This part carries the bait in a live-catch rat trap and lets the trap go when a rat pulls.

Datum: the axis of a 1.6 mm pivot wire, which lies across the tunnel 1.75 mm above its mesh roof. The hook hangs through the opening below it, 8.8 mm across and 7.8 mm along.

- A 2 mm rod comes from the mouth's side, with its tip 14.8 mm above the axis and 3 mm to one side. It pushes up with 1 N and must be held until the bait is pulled.
- A tug of 0.1 to 0.5 N on the bait, toward the mouth, must free the tip. The tip can reach up to 2.5 mm into whatever holds it.
- Bait 30 to 60 mm below the roof.
- A rat may jerk with 3 N.
- Afterwards the part hangs upright again by itself.
- 3,000 a year, in the open.

Pulling the bait forward has to move the holding point backward, off the rod's tip. A two-armed lever does that, and one wire can form all of it.

At the top is an eye of 2.6 mm bore for the 2 mm rod, 15 mm above the pivot. A full turn of 2.0 mm bore runs on the pivot wire. Below it, the stem goes down 41 mm into a hook of 5 mm radius for the bait. With the bait about 45 mm below the pivot, the rat needs only a third of the friction force at the eye, or 0.13 to 0.27 N. The rod's upward push also holds the eye on: it acts up to 3.9 mm behind the pivot before the tip is free, which adds 1 x 3.9 / 45 = 0.09 N. I estimate 0.22 to 0.36 N in all, to be tested. The bait moves up to about 7.5 mm before the tip is free. The long lower arm also swings the hook upright again.

A 3 N jerk bends the stem with 3 x 45 = 135 N·mm; in 1.6 mm wire that is 336 MPa, just inside the 355 MPa of S355.

It is bent on a wire bender, tumbled to take off burrs, and zinc plated.

The part in FreeCAD (millimetres):

```python
"""Bait hook. The origin is the middle of the coil, which hangs 0.2 mm below the pivot wire's axis."""

from math import cos, radians, sin

import FreeCAD as App
import Part
from FreeCAD import Vector

FINE_D = 1.6
HOOK_PITCH = 1.7
HOOK_R = 1.8
EYE_H, EYE_R = 15, 2.1
BAIT_DROP, BAIT_R, BAIT_ANGLE, BAIT_TIP = 41, 5, 160, 8


def sind(angle):
    return sin(radians(angle))


def cosd(angle):
    return cos(radians(angle))


STEM_X = HOOK_PITCH / 2


def coil(radius, pitch, turns=1, lefthand=False):
    """Turns about z, from the x axis."""
    return Part.makeHelix(pitch, turns * pitch, radius, 0, lefthand)


def hook_path():
    """Bait hook, coil round the pivot, stem and eye; the hook's point balances the stems."""
    def bend(angle):
        return Vector(
            STEM_X,
            HOOK_R - BAIT_R + BAIT_R * cosd(angle),
            -BAIT_DROP - BAIT_R * sind(angle),
        )

    top = Vector(STEM_X, HOOK_R, 0)
    tip = bend(BAIT_ANGLE) + Vector(
        0, BAIT_TIP * cosd(-90 - BAIT_ANGLE), BAIT_TIP * sind(-90 - BAIT_ANGLE)
    )
    hook = [
        Part.LineSegment(top, bend(0)).toShape(),
        Part.Arc(bend(0), bend(BAIT_ANGLE / 2), bend(BAIT_ANGLE)).toShape(),
        Part.LineSegment(bend(BAIT_ANGLE), tip).toShape(),
    ]
    turns = coil(HOOK_R, HOOK_PITCH, lefthand=True)
    turns.Placement = App.Placement(
        Vector(-STEM_X, 0, 0),
        App.Rotation(Vector(0, 1, 0), Vector(0, 0, 1), Vector(1, 0, 0)),
    )
    stem = Part.LineSegment(
        Vector(-STEM_X, HOOK_R, 0), Vector(-STEM_X, HOOK_R, EYE_H)
    ).toShape()
    eye = coil(EYE_R, HOOK_PITCH)
    eye.Placement = App.Placement(
        Vector(-STEM_X - EYE_R, HOOK_R, EYE_H), App.Rotation(Vector(1, 0, 0), 90)
    )
    return Part.Wire(hook + turns.Edges + [stem] + eye.Edges)


path = hook_path()
d = FINE_D

# The wire's section is square to the free end of the eye
eye = path.Edges[-1]
end = eye.LastParameter
profile = Part.Wire(Part.makeCircle(d / 2, eye.valueAt(end), eye.tangentAt(end)))

result = path.makePipeShell([profile], True, False)
Part.show(result)
```
